When a starter is hooked onto its busway, this contact must earth the enclosure before any live part touches. It grips the rail's upper lip, an upright steel edge 3 mm thick, from both sides as the unit comes down over it, tilted up to 20 degrees. From the lip's top edge and front face, the fixing is an M5 screw 30 mm forward, with a seat facing down 13.5 mm above the edge. The contact leaves the box through a window 20.6 mm wide and 3 mm high, centred 12.75 mm above the edge, in a back wall whose outer face is 16 mm forward of the lip. It must grip firmly after many pluggings and carry fault current until the fuses clear. One per unit, 1,500 a year, indoors.

Gripping both faces of the lip calls for a spring that is also a good conductor, so I use phosphor bronze strip, 20 x 1.5 mm, tinned. The blank is laser-cut and formed on a multi-slide, from the tip inward.

The strip runs flat from its 5.5 mm screw hole through the window, drops behind the box, then rises in front of the lip, turns over it and comes down behind. That hairpin leaves both legs free to bend, and the drop lets the grip follow the lip.

The legs stand about 2 mm apart where they pinch, so a 3 mm lip spreads them 1 mm. I estimate 70 N a side, to be tested. The pinch is about 21 mm below the top of the hairpin: 70 x 21 / 7.5 = 196 MPa, which hard bronze bears repeatedly. The rear tip flares out to lead onto a tilted lip. All bends have an inner radius of two thicknesses.

The part in FreeCAD (millimetres):

```python
"""Earth finger. The lip's front face is at y = 158 and its top edge at z = 202; y runs to the back, z up."""

import math

import FreeCAD as App
import Part
from FreeCAD import Vector

SKIN = 1.5
M5_CLEAR = 5.5
TOP = 223
BACK = 142
FINGER_AT, FINGER_W, FINGER_T, SPACER = (96, 128), 20, 1.5, (15, 5.3, 6)  # earth finger
LIP_Y = BACK + 16
RAIL_TOP = 202


def shifted(points, by):
    return [(x + by[0], y + by[1]) for x, y in points]


FINGER_Z = TOP - SKIN - SPACER[2] - FINGER_T / 2


def flank(points, radius, distance):
    """Edges of a middle line with rounded corners, moved sideways by the distance."""

    def aside(point, along):
        return point + Vector(1, 0, 0).cross(along) * distance

    edges = []
    start = aside(points[0], (points[1] - points[0]).normalize())
    for before, corner, after in zip(points, points[1:], points[2:]):
        a = (corner - before).normalize()
        b = (after - corner).normalize()
        half = a.getAngle(b) / 2
        reach = radius * math.tan(half)
        middle = corner + (b - a).normalize() * (radius / math.cos(half) - radius)
        arc_start = aside(corner - a * reach, a)
        arc_middle = aside(middle, (a + b).normalize())
        arc_end = aside(corner + b * reach, b)
        edges.append(Part.LineSegment(start, arc_start).toShape())
        edges.append(Part.Arc(arc_start, arc_middle, arc_end).toShape())
        start = arc_end
    end = aside(points[-1], (points[-1] - points[-2]).normalize())
    edges.append(Part.LineSegment(start, end).toShape())
    return edges


def strip(points, t, radius, width):
    """Bent strip along a middle line in YZ, half its width to each side of the plane."""
    line = [Vector(-width / 2, y, z) for y, z in points]
    left = flank(line, radius, t / 2)
    right = flank(line, radius, -t / 2)
    first, last = [
        Part.LineSegment(left[i].Vertexes[i].Point, right[i].Vertexes[i].Point).toShape()
        for i in (0, -1)
    ]
    section = Part.Wire(left + [last] + right[::-1] + [first])
    return Part.Face(section).extrude(Vector(width, 0, 0))


hairpin = shifted([(0.5, -9), (-4, 16.5), (7, 16.5), (3, -5), (8.5, -12)], (LIP_Y, RAIL_TOP))
finger = strip(
    [(FINGER_AT[1] - 8, FINGER_Z), (BACK + 4, FINGER_Z), (BACK + 4, hairpin[0][1]), *hairpin],
    FINGER_T,
    2.5 * FINGER_T,
    FINGER_W,
)
bore = Part.makeCylinder(M5_CLEAR / 2, FINGER_T, Vector(0, FINGER_AT[1], FINGER_Z - FINGER_T / 2))

result = finger.cut(bore)
Part.show(result)
```
